A copper hood at the top of a vacuum pump catches stray oil vapour and has to be kept cold by water. This is its water line, in one horizontal plane; distances are from the pump's axis.
- Hood: a cone with an outside radius of 96.2 mm in that plane, widening downward at 8°. The tube must touch it over as much of its girth as possible.
- Two seals in the pump's wall, on parallel lines 48.5 mm to either side of the axis, grip a 12.7 mm round tube between 287 and 292. The tube must be straight there and slide out inward.
- Hose unions for 12.7 mm tube go on the ends, at 330.
- Water: 5.7 l/min at 4 bar, through a passage of 8 mm or more.
- High vacuum outside, so no joints inside the pump.
- 150 a year.

One length of 12.7 × 1.5 mm copper tube, bent in a single plane, does it without a joint in the vacuum. Copper carries heat well and brazes to the hood. The bore is 9.7 mm. With vacuum outside, the wall holds 5 bar, which stresses it by only 0.5 × 4.85 / 1.5 = 1.6 MPa.

The loop's centre line has a radius of 102.7 mm, which lays the tube against the cone with a brazing gap of 0.05. The two legs are only 97 mm apart, narrower than the loop. Each therefore swings 45° through a 32 mm bend, and the loop can wrap 271° of the hood, three quarters of its girth.

There are 20 mm straights between the opposite bends for the bender's grip. Each leg then runs straight for 220 mm, through the seal and out to the union.

CAD program (build123d, mm):

```python
"""Cold cap tube."""

from math import acos, atan2, cos, degrees, hypot, pi, radians, sin, tan
from build123d import *

SOLDER_GAP = 0.05
TUBE_D, TUBE_WALL, TUBE_BEND, TUBE_GRIP = 12.7, 1.5, 32, 20
NOZZLE_1 = (45, 1140)
JET_T = 2
JET_GAP = 4
SPRING_L = 16
COUPLING_NUT_H = 8
COUPLING_L = 23
CAP_Z = NOZZLE_1[1] + JET_GAP
COUPLING_Z = CAP_Z + JET_T + SPRING_L + COUPLING_NUT_H
COLD_Z = COUPLING_Z + COUPLING_L
COLD_R = 90
COLD_ANGLE = radians(8)
GLAND_Z = 1163
GLAND_OFFSET = 48.5
COLD_TUBE_END = 330


def stations(plane, moves):
    """The section's plane before each move and after the last."""
    places = [plane.location]
    for word, size, *bend in moves:
        if word == "BEND":
            radius, pitch = bend
            step = Pos(radius, pitch * size / 360) * Rot(0, size, 0) * Pos(-radius, 0)
        else:
            step = Pos(0, 0, size) if word == "FEED" else Rot(0, 0, size)
        places.append(places[-1] * step)
    return [Plane(place) for place in places]


def bend_arcs(plane, angle, radius, pitch):
    # A bend, or a helix whose pitch eases in and out over 4 degrees, as a chain of tangent arcs
    count = angle // 60 + 1
    marks = [0, *[4 + (angle - 8) * k / count for k in range(count + 1)], angle] if pitch else [0, angle]
    places = [stations(plane, [("BEND", mark, radius, pitch)])[1] for mark in marks]
    if not pitch:
        return [Edge.make_tangent_arc(plane.origin, plane.z_dir, places[1].origin)]
    ways = [(at.z_dir + at.y_dir * pitch / (2 * pi * radius) * (0 < mark < angle)).normalized() for at, mark in zip(places, marks)]
    arcs = []
    for a, b, s, t in zip(places, places[1:], ways, ways[1:]):
        chord = b.origin - a.origin
        leg = chord.length**2 / (chord.dot(s + t) + hypot(chord.dot(s + t), (s - t).length * chord.length))
        arcs.append(Edge.make_tangent_arc(a.origin, s, a.origin + (chord + (s - t) * leg) / 2))
        arcs.append(Edge.make_tangent_arc(arcs[-1] @ 1, arcs[-1] % 1, b.origin))
    return arcs


def centre_line(route):
    places, path = stations(*route), []
    for here, there, (word, *sizes) in zip(places, places[1:], route[1]):
        if word != "TURN":
            path += bend_arcs(here, *sizes) if word == "BEND" else [Edge.make_line(here.origin, there.origin)]
    return Wire(path)


def cold_tube_route():
    """Two parallel legs along x and a loop that lies on the cold cap."""
    loop = COLD_R + (COLD_Z - GLAND_Z) * tan(COLD_ANGLE) + (JET_T + TUBE_D / 2 + SOLDER_GAP) / cos(COLD_ANGLE)
    span = loop + TUBE_BEND
    swing = acos((GLAND_OFFSET + TUBE_BEND) / hypot(span, TUBE_GRIP)) - atan2(TUBE_GRIP, span)
    leg = [("FEED", COLD_TUBE_END - span * sin(swing) - TUBE_GRIP * cos(swing)), ("BEND", degrees(swing), TUBE_BEND, 0), ("FEED", TUBE_GRIP), ("TURN", 180)]
    return Plane((COLD_TUBE_END, GLAND_OFFSET, 0), (0, 1, 0), (-1, 0, 0)), [*leg, ("BEND", 180 + 2 * degrees(swing), loop, 0), *reversed(leg)]


route = cold_tube_route()
d = TUBE_D
wall = TUBE_WALL

with BuildPart() as piece:
    with BuildSketch(route[0]):
        Circle(d / 2)
        if wall:
            Circle(d / 2 - wall, mode=Mode.SUBTRACT)
    sweep(path=centre_line(route))

result = piece.part
```
